In the nose leg of a drone a coil spring pushes up inside a tubular strut. This part is the spring's upper seat. The datum is the axis of a 3 mm steel cross pin, which passes through the strut and the steering arm round it.

- Strut bore 11.5 mm. The strut's upper end is 5 mm above the pin's axis, and nothing should stand out of it.
- The spring, 11 mm outside and of 1.9 mm wire, must seat 5 mm below the pin's axis.
- Spring force: 58 N with the leg out, 223 N fully in, repeated at each landing.
- The part goes in from above after the spring, which is 10.5 mm longer when free and has to be pressed down, and the pin is driven in last.
- Dry outdoor use. Twelve a year.

The pin already has to be there for the steering arm, so it can hold the spring too, and the strut needs no thread or cap. The plug is a plain cylinder, turned from 6061 aluminium.

Its diameter is 11.4 mm, which slides in the 11.5 mm bore, and its 10.4 mm end face carries the end coil. It is 9.7 mm long: 5 mm below the hole's axis to the spring, and 4.7 mm above it. A 0.5 mm chamfer at the lower end leads it into the bore.

The cross hole is 3.2 mm, drilled through. The pin is tight in the strut, so 0.2 mm of play here lets it find its way during assembly without loosening anything. But the spring lifts the plug by half of that play, so with 5 mm above the hole's axis it would stand 0.1 mm out of the strut. The 4.7 mm leaves it 0.2 mm below the strut's end.

The plug has to be held down against 58 N while the pin is driven in. Use a clamp on a 10 mm rod, not a thumb, and wear eye protection. Do the same before the pin is driven out, or the spring throws the plug.

At full travel 223 N presses on 3 × 11.4 mm, or 6.5 MPa, and 3.4 mm of metal remains between hole and spring. A solid plug is ample.

The model, in build123d:

```python
"""Spring plug. The spring's upper seat; the steering arm's pin goes through it.

z runs up the strut's axis. The pin's axis, the datum, lies along y at z = -264.
"""

from build123d import *

STRUT_Z = -455
GUIDE_L, GUIDE_BUSH = 80, (12, 8)  # the piston runs in a bush at each end of this length; their outside and length
HEAD_Z = (-308, -268)
STEER_T = 8
SPRING = (1.9, 11, 105, 115.5)
SPRING_Z = STRUT_Z + GUIDE_L + 1
Y = Vector(0, 1, 0)
CUT = Mode.SUBTRACT


def frame_at(at, z, x=None):
    return Location(Plane(at, z_dir=z) if x is None else Plane(at, x_dir=x, z_dir=z))


def barrel(at, way, d, length, mode=Mode.ADD):
    with Locations(frame_at(at, way)):
        return Cylinder(d / 2, length, align=(Align.CENTER, Align.CENTER, Align.MIN), mode=mode)


def turned(profile):
    """A round piece about z, from the corners (diameter, z) of its half section."""
    with BuildPart() as p:
        with BuildSketch(Plane.XZ):
            with BuildLine():
                Polyline([(d / 2, z) for d, z in profile], close=True)
            make_face()
        revolve(axis=Axis.Z)
    return p.part


STEER_Z = HEAD_Z[1] + STEER_T  # top of the steering arm
STRUT_BORE, STEER_PIN_Z = GUIDE_BUSH[0] - 0.5, STEER_Z - STEER_T / 2
PLUG_Z = (SPRING_Z + SPRING[2], STEER_Z + 0.7)  # the strut ends at STEER_Z + 1, and the spring lifts the plug by 0.1


def plug_outside():
    (z0, z1), d = PLUG_Z, STRUT_BORE - 0.1
    return [(d - 1, z0), (d, z0 + 0.5), (d, z1)]


with BuildPart() as p:
    add(turned([(0, PLUG_Z[0]), *plug_outside(), (0, PLUG_Z[1])]))
    barrel((0, -10, STEER_PIN_Z), Y, 3.2, 20, CUT)

result = p.part
```
